A drone's folding arm is locked open by a sleeve that slides along the arm tube and screws over the hinge. Design the sleeve. Datum: the hinge's flange face, x outward along the arm.

- The hinge presents two half shells that together carry a right-hand trapezoidal thread: 48 mm, 1.5 mm deep, 5 mm lead, 30 degree flanks, up to x = 36.
- Each end of the thread has a cone: 51 to 48.8 mm across at x = 0 to 6.6, and 44.8 to 42.8 mm at x = 42 to 48. One half shell runs on to x = 54, 42.8 mm across.
- The arm tube is 40 mm outside. Unlocked, the sleeve is parked 110 mm further out and must stay there.
- A clip beside the hinge limits the radius to 28 mm.
- Load across the joint: 69 N m, without play.
- Turned by hand in wet gloves; rotor vibration must not loosen it.
- 6,000 a year.

To hold 69 N m without play, the sleeve must grip the shells at both ends. Two cones, about 40 mm apart, do that with 1.7 kN each. The sleeve meets them 2.4 mm before the flange, and that travel takes up 0.4 mm of wear a side.

As a closed ring it can be PA6-GF30, which is light and runs dry on metal. It is moulded with stock inside. Thread and cones are then turned together, so that they run true to each other.

The thread climbs only 2 degrees and does not run back by itself. Against vibration, an O-ring of 1.5 mm cord sits in a 42.3 mm groove in the neck. On the 40 mm tube it has 1.15 mm of room, a 23 % squeeze, and it also holds the parked sleeve. Swollen nylon will reduce that, so it needs a wet test.

Thirty flutes give grip. The end band is 27.2 mm in radius and passes the clip.

The model, in build123d:

```python
"""Lock sleeve. Screwed home, its two cones wedge both half shells together at root and tip. Cones and thread lock themselves, and the O-ring
in the neck brakes the sleeve against shaking loose, and keeps it where it is parked.
Here z runs outward along the arm from the sleeve's mouth, which lies 2.4 from the hinge's flange face when a new sleeve is locked."""

import math
from functools import cache
from build123d import *

DRAFT = 0.6  # ribs, pins and seats
TUBE_D = 40
TUBE_R = TUBE_D / 2
LEAD, THREAD_D, THREAD_DEPTH, FLANK, BACKLASH = 5, 48, 1.5, 30, 0.3  # trapezoidal lock thread
THREAD_R, CORE_R = THREAD_D / 2, THREAD_D / 2 - THREAD_DEPTH
CONE_X = (42, 48)
CONE_R = (22.4, 21.4)
ROOT_CONE_X, ROOT_CONE_R = (0, 6.6), (25.5, 24.4)  # 1 in 6 like the other; it thickens the shells where they bend most
LOCK_L, LOCK_D, LOCK_END_D, LOCK_GRIP_L, LOCK_BAND_L = 61.5, 53, 48, 42.5, 7
LOCK_GAP = 2.4  # travel in hand: the cones take up 0.4 a side before the sleeve meets the flange
LOCK_FLUTES, FLUTE_H = 30, 0.6
LOCK_THREAD_L, LOCK_NECK_X, THREAD_GAP = 29, 55, 0.25
LOCK_RING_Z = 58
LOCK_RING_GROOVE = (42.3, 2)


def tan(angle):
    return math.tan(math.radians(angle))


def level(z):
    return Plane.XY.offset(z)


def turned(profile):
    """A body of revolution about z from (radius, height) corners."""
    with BuildPart() as body:
        with BuildSketch(Plane.XZ):
            Polygon(*profile, align=None)
        revolve(axis=Axis.Z)
    return body.part


def peg(d, start, end, draft=DRAFT):
    """A boss or core pin on z, d across at start, that narrows towards end."""
    return turned([(0, start), (d / 2, start), (d / 2 - abs(end - start) * tan(draft), end), (0, end)])


def drawn(plane, corners, depth, draft=DRAFT, both=False):
    """A polygon drawn out of its plane with draft."""
    with BuildPart() as body:
        with BuildSketch(plane):
            Polygon(*corners, align=None)
        extrude(amount=depth, dir=plane.z_dir, taper=draft, both=both)
    return body.part


def span(u, v):
    """The corners of a rectangle between two values on each axis."""
    (u0, u1), (v0, v1) = sorted(u), sorted(v)
    return [(u0, v0), (u1, v0), (u1, v1), (u0, v1)]


def groove_width(r, inside):
    """The width of the lock thread's groove at radius r."""
    return (LEAD + BACKLASH) / 2 + 2 * (r - (THREAD_R + CORE_R) / 2) * tan(FLANK) * (-1 if inside else 1)


def thread_grooves(root, mouth, inside, start, turns):
    """Single turns of the right-handed lock thread's groove, on z."""
    corners = [(r, way * groove_width(r, inside) / 2) for r, way in ((root, -1), (mouth, -1), (mouth, 1), (root, 1))]
    section = Face(Wire.make_polygon([(r, 0, z) for r, z in corners]))
    turn = Solid.sweep(section, Wire([Edge.make_helix(LEAD, LEAD, root)]), is_frenet=True)
    return [Pos(0, 0, start + k * LEAD) * turn for k in range(turns)]


LOCK_BORE_R, LOCK_ROOT_R = CORE_R + THREAD_GAP, THREAD_R + THREAD_GAP
LOCK_RELIEF_R = LOCK_ROOT_R + 0.1
LOCK_THREAD_START = ROOT_CONE_X[1] + LOCK_RELIEF_R - LOCK_BORE_R
LOCK_CONE_Z = tuple(x - LOCK_GAP for x in CONE_X)
CONE_SLOPE = (CONE_R[0] - CONE_R[1]) / (CONE_X[1] - CONE_X[0])
LOCK_MOUTH_R = ROOT_CONE_R[0] - LOCK_GAP * CONE_SLOPE
LOCK_BORING = [(LOCK_MOUTH_R + 0.25, 0), (LOCK_MOUTH_R - 0.3 * CONE_SLOPE, 0.3), (LOCK_RELIEF_R, (LOCK_MOUTH_R - LOCK_RELIEF_R) / CONE_SLOPE), (LOCK_RELIEF_R, ROOT_CONE_X[1]),
               (LOCK_BORE_R, LOCK_THREAD_START), (LOCK_BORE_R, LOCK_CONE_Z[0] - (LOCK_BORE_R - CONE_R[0]) / CONE_SLOPE), (CONE_R[1], LOCK_CONE_Z[1])]
LOCK_GROOVE_Z = LEAD / 2 - LOCK_GAP  # where the groove passes the +x side


@cache
def lock_sleeve_moulding():
    """The lock sleeve as it leaves the mould, before its cones and its thread are turned."""
    mouth, neck = LOCK_D / 2, TUBE_R + 0.2
    waist, band = mouth - LOCK_GRIP_L * tan(DRAFT), mouth + FLUTE_H + 0.1
    with BuildPart() as sleeve:
        add(turned([(LOCK_RELIEF_R, 0), (band, 0), (band - LOCK_BAND_L * tan(DRAFT), LOCK_BAND_L), (mouth - LOCK_BAND_L * tan(DRAFT), LOCK_BAND_L + 1), (waist, LOCK_GRIP_L),
                    (LOCK_END_D / 2, LOCK_L - 1), (LOCK_END_D / 2 - 1, LOCK_L), (neck, LOCK_L), (neck + 0.1, LOCK_NECK_X), (CONE_R[1] + 0.1, LOCK_NECK_X - 1),
                    (CONE_R[1] + 0.2, LOCK_CONE_Z[1] - 2.4), (CONE_R[0] - 0.1, LOCK_CONE_Z[0] - 1), (LOCK_BORE_R - 0.1, ROOT_CONE_X[1])]))
        with PolarLocations(0, LOCK_FLUTES):
            add(drawn(level(0), span((mouth - 2, mouth + FLUTE_H), (-1.7, 1.7)), LOCK_GRIP_L - 2))
    return sleeve.part


moulding = lock_sleeve_moulding()
grooves = thread_grooves(LOCK_ROOT_R, LOCK_BORE_R - 0.3, True, LOCK_GROOVE_Z, LOCK_THREAD_L // LEAD + 2)
with BuildPart() as sleeve:
    add(moulding)
    add(turned([(0, 0), *LOCK_BORING, (0, LOCK_CONE_Z[1])]), mode=Mode.SUBTRACT)
    add(peg(2 * LOCK_RELIEF_R, LOCK_THREAD_L, LOCK_CONE_Z[0], 0), mode=Mode.SUBTRACT)
    with Locations((0, 0, LOCK_RING_Z)):
        Cylinder(LOCK_RING_GROOVE[0] / 2, LOCK_RING_GROOVE[1], mode=Mode.SUBTRACT)
    for groove in grooves:
        add(groove, mode=Mode.SUBTRACT)

result = sleeve.part
```
